- Closes one end of a magnetic piston that runs in a 16 mm tube at up to 7 bar.
- Datum: the face of the magnet stack, a steel yoke 15.4 mm across, which this part must clamp.
- A shaft comes out of the stack: a 5.97 mm pilot to 1.5 mm, then an M4 stud to 8 mm. Tightening torque is 0.5 N m, applied from the outer end.
- Next to the stack it carries either a piston seal, 10 × 16 × 2 mm, or a felt grease ring, 10 × 16.7 × 3 mm.
- A split bearing ring, 13.5 × 15.9 × 3 mm, keeps it off the tube.
- A urethane bumper, 8 × 14 × 2 mm, is glued to the outer face.
- At full stroke the tube's end stop lies 14.9 mm from the datum.
- Air must not leak along the shaft. 6,000 a year.

Seal, bearing ring and shaft must share an axis, so their seats are turned in one chucking from 6061 bar.

A 10 mm nose, 2.5 mm long, presses on the yoke. Between yoke and body it forms a groove that takes the 2 mm seal freely, or squeezes the 3 mm felt. No separate groove has to be cut, and the same part serves both ends.

The body is 15.4 mm across, 0.3 mm a side off the tube. Its ring groove has a 13.5 mm root and is 3.5 mm wide.

A 6 mm bore, 2 mm deep, centres on the pilot without bottoming. The M4 hole behind it is drilled to 10.4 mm and stays blind, with 2.1 mm of metal beyond, so air can't pass along the thread.

Two 1.5 mm holes in the outer face take a pin spanner; the bumper covers them later. An 8 mm boss, 1 mm high, centres the bumper, whose face comes to 13.5 mm.

CAD program (OpenSCAD, mm):

```openscad
// Piston end. The nose clamps the stack and carries the seal or the felt; the blind thread can't leak.

$fn = 96;

eps = 0.01;
edge = 0.3;
M4 = [4, 0.7];
band_room = 3.5;
shaft_d = 6;
pilot_l = 2;  // the shaft centres each piston end
piston_d = 15.4;
piston_l = 11.5;
nose_d = 10;
nose_l = 2.5;
band_root = 13.5;
band_z = 6;
boss_d = 8;
boss_l = 1;
piston_tap = 9.2;
piston_drill = 10.4;
spanner_d = 1.5;
spanner_pitch = 10.4;
spanner_deep = 2;

// The tap drill of a thread.
function core(thread) = thread[0] - thread[1];

// A blind hole from z = 0 upward.
module bore(d, depth) {
    translate([0, 0, -eps])
        cylinder(d = d, h = depth + eps);
}

module tapped(thread, depth, drilled) {
    bore(thread[0], depth);
    bore(core(thread), drilled);
}

// An outside groove from z upward.
module groove(root, z, width) {
    translate([0, 0, z])
        difference() {
            cylinder(d = 3 * root, h = width);
            translate([0, 0, -eps])
                cylinder(d = root, h = width + 2 * eps);
        }
}

// The turned outside: nose, piston and boss.
module blank() {
    rotate_extrude()
        polygon([
            [0, 0],
            [nose_d / 2 - edge, 0],
            [nose_d / 2, edge],
            [nose_d / 2, nose_l],
            [piston_d / 2, nose_l],
            [piston_d / 2, piston_l - edge],
            [piston_d / 2 - edge, piston_l],
            [boss_d / 2, piston_l],
            [boss_d / 2, piston_l + boss_l],
            [0, piston_l + boss_l]
        ]);
}

difference() {
    blank();
    groove(band_root, band_z, band_room);
    bore(shaft_d, pilot_l);
    tapped(M4, piston_tap, piston_drill);
    for (a = [0, 180])
        rotate([0, 0, a])
            translate([spanner_pitch / 2, 0, piston_l - spanner_deep])
                cylinder(d = spanner_d, h = spanner_deep + eps);
}
```
